- Two toggle switches and a power socket need an upright face at the side of a small robot's base, where a teacher can find them.
- It stands on a flat 3 mm plate. The datum is the first of two M3 screw holes in that plate; the second is 20 mm along x. The plate's outer edge is at y = -19.
- Switches: M6 threaded necks, bodies 8 mm wide, 13 mm high and 10 mm deep, nuts 8 mm across flats.
- Socket: M8 threaded neck, body 10.6 mm across, nut 11 mm across flats.
- The robot's round base stands close by: centre at x = -56, y = 24, radius 49.2 mm.
- A circuit board begins at x = 27.8, and a screw head ends at x = -14.4.
- Plugs are pushed in and pulled out daily, by students.
- Yearly need: 2,000.

The load is a hand pushing a plug, so a simple angle is stiff enough. I laser-cut it from 1.52 mm 5052-H32, bend it once and anodise it. Metal this thin leaves plenty of thread on the switch and socket necks for their nuts.

The panel is 38 mm wide, which fits between the screw head and the board. The three holes sit 11 mm above the plate, so the 13 mm switch bodies clear the bend. The switches are 11.3 mm apart, and the socket is 13.2 mm from the nearer one, which leaves room between the nuts. Holes of 6.2 and 8.2 mm pass the necks.

The face stands 1 mm inside the plate's edge. The foot runs 23 mm back from it and has two 3.4 mm holes. Its rear corners are rounded to 5 mm: left square, the one beside the robot's base would run into it. The top corners, which hands touch, are rounded to 2 mm.

CAD program (build123d, mm):

```python
"""Switch panel. The origin is the centre of the robot's base, at the height of the plate's top; the brief's datum, the first screw hole, is at x = 56, y = -24."""

import math
from build123d import *

M3_CLEAR = 3.4
SHEET = 1.52
TAB_T = 3
CARRIER_T = 3
CARRIER_TOP = TAB_T + CARRIER_T
PANEL_X0, PANEL_X1, PANEL_Y, PANEL_H, PANEL_FOOT = 45, 83, -42, 20, 23
PANEL_SCREWS = [(56, -24), (76, -24)]
SWITCH_X, JACK_X, CONTROL_Z = (50.7, 62), 75.2, 17
SWITCH_HOLE = 6.2
JACK_HOLE = 8.2


def bent_section(plane, outside, inside, t):
    """A strip's section from the corners of its outer and its inner face; the inside radius is one thickness."""
    with BuildSketch() as section:
        Polygon(*outside, *inside[::-1], align=None)
        for corners, radius in ((inside, t), (outside, 2 * t)):
            fillet([section.vertices().sort_by_distance((*c, 0))[0] for c in corners[1:-1]], radius)
    face = section.face()
    return plane * (face if face.normal_at().Z > 0 else -face)


def angle_section(plane, u, v, to_u, to_v, t=SHEET):
    """Two square legs from the outer corner (u, v) to to_u and to_v."""
    inner_u, inner_v = u + math.copysign(t, to_u - u), v + math.copysign(t, to_v - v)
    return bent_section(plane, [(to_u, v), (u, v), (u, to_v)], [(to_u, inner_v), (inner_u, inner_v), (inner_u, to_v)], t)


with BuildPart() as panel:
    extrude(angle_section(Plane.YZ.offset(PANEL_X0), PANEL_Y, 0, PANEL_Y + PANEL_FOOT, PANEL_H), PANEL_X1 - PANEL_X0)
    fillet(panel.edges().filter_by(Axis.Y).group_by(Axis.Z)[-1], 2)
    fillet(panel.edges().filter_by(Axis.Z).group_by(Axis.Y)[-1], 5)
    with BuildSketch(Plane.XZ.offset(-PANEL_Y)):
        with Locations(*[(x, CONTROL_Z - CARRIER_TOP) for x in SWITCH_X]):
            Circle(SWITCH_HOLE / 2)
        with Locations((JACK_X, CONTROL_Z - CARRIER_TOP)):
            Circle(JACK_HOLE / 2)
    extrude(amount=-SHEET, mode=Mode.SUBTRACT)
    with Locations(*[(x, y, SHEET) for x, y in PANEL_SCREWS]):
        Hole(M3_CLEAR / 2)

result = panel.part
```
